- Left half of a toy astronaut's trunk and helmet. He crouches on a flying hoverbike, so every gram counts.
- Datum: craft centre plane x 0, ground z 0, nose toward -y, mm.
- Right half: meets at x 0, with 1.3 pegs, 1.6 long, at (y -9, z 121) and (29, 78). Glue and a 1.7 x 6 screw from the left at (16, 81) close them.
- Saddle: flat, z 61. A 1.7 screw comes up at (x 3, y 31) to z 66.
- Arm: seats at x 14.8 on (y 6, z 99.8). Leg: seats at x 10.5 on (34, 68.5). Each has a 1.7 screw from outside, reaching 3.6 and 5.1 past its seat.
- Visor: opening 16.5 wide at the brow, 12.5 at the chin, 8.5 high, facing 43° below level from the helmet's centre at (-11.4, 115).
- People lift the 1.34 N craft by him.
- 50,000 a year.

A solid figure would be far too heavy, so the body is a 0.9 mm ABS shell, split on the centre plane and moulded with the pull sideways. Trunk and helmet are one piece, which leaves no neck joint to break when he is used as a handle.

The helmet is a 12.6 mm radius dome, drawn down to 14.2 mm at the chin. The trunk bends from the seat up to the shoulders.

All but one of the screws and pegs run along the pull. Arm and leg each get a round stub, 5.6 mm across at its face, backed by a boss inside with a 1.3 mm pilot. The trunk's own curve would stand about 0.15 mm above the arm's face at its lower rear edge, and the arm would rock on it. So skin and stub are cut flat together at x 14.8, over a 6 mm circle that takes in the whole face; about 0.75 mm of skin is left at that edge. The arm's inner half bulges too, about 0.1 mm past x 14.8 just ahead of its screw, and would rock even on a flat seat. Its designer is asked to cut it flat at x 14.8. The closing screw's head sinks into a 3.6 mm pocket and bears on a 2 mm floor, so 4 mm of it reaches the other half.

The seat screw is the exception: it comes from below, square to the pull, so its hole needs a slide. A solid block behind the seat gives it about 5 mm of thread.

The part in FreeCAD (millimetres):

```python
"""Torso left."""

import math

import FreeCAD as App
import Part
from FreeCAD import Vector

WALL = 0.9  # ABS walls
DRAFT = 1
BORE_DRAFT = 0.6
BIG_PILOT = 1.3
BIG_CLEAR = 1.9
BIG_BOSS = 3.6
BIG_POCKET = 3.6
SEAT_Z = 61
SEAT_SCREWS, SEAT_HOLE_TOP = [(3, 31), (-3, 31)], SEAT_Z + 5.7
SHELL_WALL = WALL
SHELL_DRAFT = 3
TORSO = [(37, 58, 24, 58, 8.5), (41, 65, 20.5, 65, 10.2), (40, 73, 19, 71, 10.4), (37.6, 76.8, 17.4, 73.4, 10.3), (34.6, 78.8, 16.6, 74.8, 9.6), (33.6, 82.3, 13.2, 77.6, 11), (31, 85.5, 10.5, 80.5, 11.8),
         (25.5, 92, 3.5, 87, 13.6), (20, 99, -1, 93, 15), (13, 105.5, -4, 97, 14.6), (6.5, 109, -6, 100, 11.6), (1.5, 111, -7, 103, 7.5)]
TORSO_DOME, TORSO_FULL = 3.6, 2.4
HELMET_AT, HELMET_R, HELMET_CHIN, HELMET_NOD = (-11.4, 115), 12.6, 14.2, 5
VISOR_DOWN = 43
VISOR_W = 16.5
VISOR_CHIN_W = 12.5
VISOR_H = 8.5
SHOULDER, SHOULDER_X, HIP, HIP_X = (6, 99.8), 14.8, (34, 68.5), 10.5
WAIST_SCREW, WAIST_SEAT = (16, 81), 2
TORSO_PINS = [(-9, 121), (29, 78)]
PEG_D, PEG_POST_D = 1.3, 3.4


def slope(angle):
    return math.tan(math.radians(angle))


def post(d, root, tip, draft=DRAFT):
    """A round boss or core pin on the z axis, d across at its tip and widening to its root."""
    high = abs(tip - root)
    base = Vector(0, 0, min(root, tip))
    if not draft:
        return Part.makeCylinder(d / 2, high, base)
    wide = d / 2 + high * slope(draft)
    if tip > root:
        return Part.makeCone(wide, d / 2, high, base)
    return Part.makeCone(d / 2, wide, high, base)


def outline(*corners):
    """A face in the xy plane through corners (x, y, radius)."""
    arcs = []
    for k, (x, y, radius) in enumerate(corners):
        corner = Vector(x, y, 0)
        before = (Vector(*corners[k - 1][:2]) - corner).normalize()
        after = (Vector(*corners[(k + 1) % len(corners)][:2]) - corner).normalize()
        half = before.getAngle(after) / 2
        run = radius / math.tan(half)
        middle = corner + (before + after).normalize() * (radius / math.sin(half) - radius)
        arcs.append((corner + before * run, middle, corner + after * run))
    edges = []
    for arc, following in zip(arcs, arcs[1:] + arcs[:1]):
        edges += [Part.Arc(*arc).toShape(), Part.makeLine(arc[2], following[0])]
    return Part.Face(Part.Wire(edges))


def eased(rows, step, span):
    """Rows at even steps, on curves that pass through the given ones without overshooting; span gives the distance between two."""
    gaps = [span(a, b) for a, b in zip(rows, rows[1:])]
    rates = [[(v - u) / h for u, v in zip(a, b)] for a, b, h in zip(rows, rows[1:], gaps)]
    turns = [rates[0], *([2 * p * q / (p + q) if p * q > 0 else 0 for p, q in zip(a, b)] for a, b in zip(rates, rates[1:])), rates[-1]]
    marks, count, out = [0], round(sum(gaps) / step), []
    for gap in gaps:
        marks.append(marks[-1] + gap)
    for i in range(count + 1):
        s = marks[-1] * i / count
        k = min(sum(m <= s for m in marks) - 1, len(gaps) - 1)
        t, h = (s - marks[k]) / gaps[k], gaps[k]
        out.append([(1 + 2 * t) * (1 - t) ** 2 * a + t * (1 - t) ** 2 * h * p + t * t * (3 - 2 * t) * b + t * t * (t - 1) * h * q
                    for a, b, p, q in zip(rows[k], rows[k + 1], turns[k], turns[k + 1])])
    return out


def dome(rung, toward, depth):
    """Rungs that round off an end of the trunk."""
    middle = Vector((rung[0] + rung[2]) / 2, (rung[1] + rung[3]) / 2, 0)
    half = Vector((rung[0] - rung[2]) / 2, (rung[1] - rung[3]) / 2, 0)
    out = Vector(half.y, -half.x, 0).normalize()
    out = out * math.copysign(1, out.dot(middle - Vector((toward[0] + toward[2]) / 2, (toward[1] + toward[3]) / 2, 0)))
    rungs = []
    for angle in (16, 32, 47, 61, 73, 83):
        size = math.cos(math.radians(angle))
        at = middle + out * (depth * math.sin(math.radians(angle)))
        one, other = at + half * size, at - half * size
        rungs.append([one.x, one.y, other.x, other.y, rung[4] * size])
    return rungs


def sculpted(rungs, depth, inset, full=2.2):
    """A smooth half body that rises from its rungs on the plane x 0, inset from the outside. It runs on a little past that plane."""
    def reach(a, b):
        return max(math.dist(a[:2], b[:2]), math.dist(a[2:4], b[2:4]))

    rungs = eased(rungs, 2.2, reach)
    if inset:
        inner = []
        for k, rung in enumerate(rungs):
            before, after = rungs[max(k - 1, 0)], rungs[min(k + 1, len(rungs) - 1)]
            one, other = Vector(rung[0], rung[1], 0), Vector(rung[2], rung[3], 0)
            inward = (other - one).normalize()
            runs = [Vector(after[i] - before[i], after[i + 1] - before[i + 1], 0) for i in (0, 2)]
            steps = [inset / max(abs(run.cross(inward).z) / run.Length, 0.7) for run in runs]
            rise = (after[4] - before[4]) / ((runs[0] + runs[1]).Length / 2)
            one, other = one + inward * steps[0], other - inward * steps[1]
            inner.append([one.x, one.y, other.x, other.y, rung[4] - inset * math.hypot(1, rise)])
        rungs = inner
    rungs = rungs + dome(rungs[-1], rungs[-2], depth - inset)
    sections = []
    for y0, z0, y1, z1, crown in rungs:
        points = []
        for k in range(-1, 12):
            turn = math.pi * min(max(k, 0), 10) / 10
            high = abs(math.sin(turn)) ** (2 / full) if 0 <= k <= 10 else -0.25
            u = math.copysign(abs(math.cos(turn)) ** (2 / full), math.cos(turn)) * (1 - high * slope(SHELL_DRAFT) * 2)
            points.append(Vector(crown * high, (y0 + y1 + u * (y0 - y1)) / 2, (z0 + z1 + u * (z0 - z1)) / 2))
        arch = Part.BSplineCurve()
        arch.interpolate(Points=points, Parameters=[-0.75, *range(11), 10.75])
        sections.append(Part.Wire([arch.toShape(), Part.makeLine(points[-1], points[0])]))
    return Part.makeLoft(sections, True, False, False, 8)


HELMET = App.Placement(Vector(0, *HELMET_AT), App.Rotation(Vector(1, 0, 0), -HELMET_NOD))
FACE = App.Placement(Vector(0, *HELMET_AT), App.Rotation(Vector(1, 0, 0), 90 + VISOR_DOWN))  # z looks out through the visor


def helmet(inset):
    radius, chin = HELMET_R - inset, HELMET_CHIN - inset
    top, back, bottom = Vector(0, 0, radius), Vector(-radius, 0, 0), Vector(0, 0, -chin)
    skull = Part.Arc(top, Vector(-radius * math.sqrt(0.5), 0, radius * math.sqrt(0.5)), back)
    jaw = Part.ArcOfEllipse(Part.Ellipse(bottom, back, Vector(0, 0, 0)), 0, math.pi / 2)
    profile = Part.Face(Part.Wire([skull.toShape(), jaw.toShape(), Part.makeLine(bottom, top)]))
    head = profile.revolve(Vector(0, 0, 0), Vector(0, 0, 1), 360)
    return head.transformed(HELMET.toMatrix())


def visor_window():
    top, chin, high = VISOR_W / 2, VISOR_CHIN_W / 2, VISOR_H / 2
    face = outline((0, -high - 0.2, 30), (chin, 0.3 - high, 2.5), (top, high - 0.3, 1.2), (0, high + 0.2, 30), (-top, high - 0.3, 1.2), (-chin, 0.3 - high, 2.5))
    window = face.translated(Vector(0, 0, 5)).extrude(Vector(0, 0, HELMET_CHIN + 2 - 5))
    return window.transformed(FACE.toMatrix())


def along_x(spot, solid):
    """A solid drawn along z, laid along x through the point y, z."""
    place = App.Placement(Vector(0, *spot), App.Rotation(Vector(1, 1, 1), 120))
    return solid.transformed(place.toMatrix())


def torso_body(inset):
    """The left half of the trunk with the whole helmet, which is cut at x 0 later; the flat seat leans by its draft."""
    trunk = sculpted(TORSO, TORSO_DOME, inset, TORSO_FULL)
    seat, lean = SEAT_Z + inset, 20 * slope(BORE_DRAFT)
    corners = [Vector(-20, 0, 40), Vector(20, 0, 40), Vector(20, 0, seat + lean), Vector(-20, 0, seat - lean)]
    below = Part.Face(Part.makePolygon(corners + corners[:1])).extrude(Vector(0, 60, 0))
    return trunk.cut(below).fuse(helmet(inset))


def seat_block():
    y = SEAT_SCREWS[0][1]
    ends = []
    for x, less in ((12, 0), (0, 12 * slope(BORE_DRAFT))):
        y0, y1 = y - BIG_BOSS / 2 - 0.1 + less, y + BIG_BOSS / 2 + 0.1 - less
        z0, z1 = SEAT_Z + 0.3 + less, SEAT_HOLE_TOP + 0.9 - less
        ends.append(Part.makePolygon([Vector(x, y0, z0), Vector(x, y1, z0), Vector(x, y1, z1), Vector(x, y0, z1), Vector(x, y0, z0)]))
    return Part.makeLoft(ends, True, True)


def torso_features():
    """What stands inside a torso shell, what stands out of it, and the holes from outside and from inside."""
    joints = ((SHOULDER, SHOULDER_X), (HIP, HIP_X))
    inside = [along_x(spot, post(PEG_POST_D, 20, 0, BORE_DRAFT)) for spot in TORSO_PINS] + [seat_block()]
    inside += [along_x(spot, post(BIG_BOSS, 20, face - 6.7)) for spot, face in joints]
    inside.append(along_x(WAIST_SCREW, post(BIG_POCKET + 2 * WALL, 20, 0, BORE_DRAFT)))
    # the stubs start 0.4 too tall, and are cut flat at their seats together with the skin, which would stand above the arm's
    outside = [along_x(spot, post(5.6 - 2 * 0.4 * slope(5), face - 7, face + 0.4, 5)) for spot, face in joints]
    outer_holes = [along_x(spot, post(BIG_PILOT, face + 3, face - 5.8, 0)) for spot, face in joints]
    outer_holes += [along_x(spot, post(6, face + 2, face)) for spot, face in joints]
    outer_holes += [along_x(WAIST_SCREW, post(BIG_POCKET, 20, WAIST_SEAT, BORE_DRAFT)), along_x(WAIST_SCREW, post(BIG_CLEAR, WAIST_SEAT + 1, 0, 0))]
    inner_holes = [along_x(spot, post(PEG_D + 0.05, -1, 6)) for spot in TORSO_PINS]
    return inside, outside, outer_holes, inner_holes


def seat_hole():
    return post(BIG_PILOT, SEAT_Z - 3, SEAT_HOLE_TOP, 0).translated(Vector(*SEAT_SCREWS[0], 0))


inside, outside, outer_holes, inner_holes = torso_features()
shell = torso_body(0).fuse(outside)
shell = shell.cut(torso_body(SHELL_WALL).cut(inside))
shell = shell.cut(Part.makeBox(60, 300, 300, Vector(-60, -150, SEAT_Z - 150)))
shell = shell.cut([visor_window(), seat_hole(), *outer_holes, *inner_holes])

result = shell
Part.show(result)
```
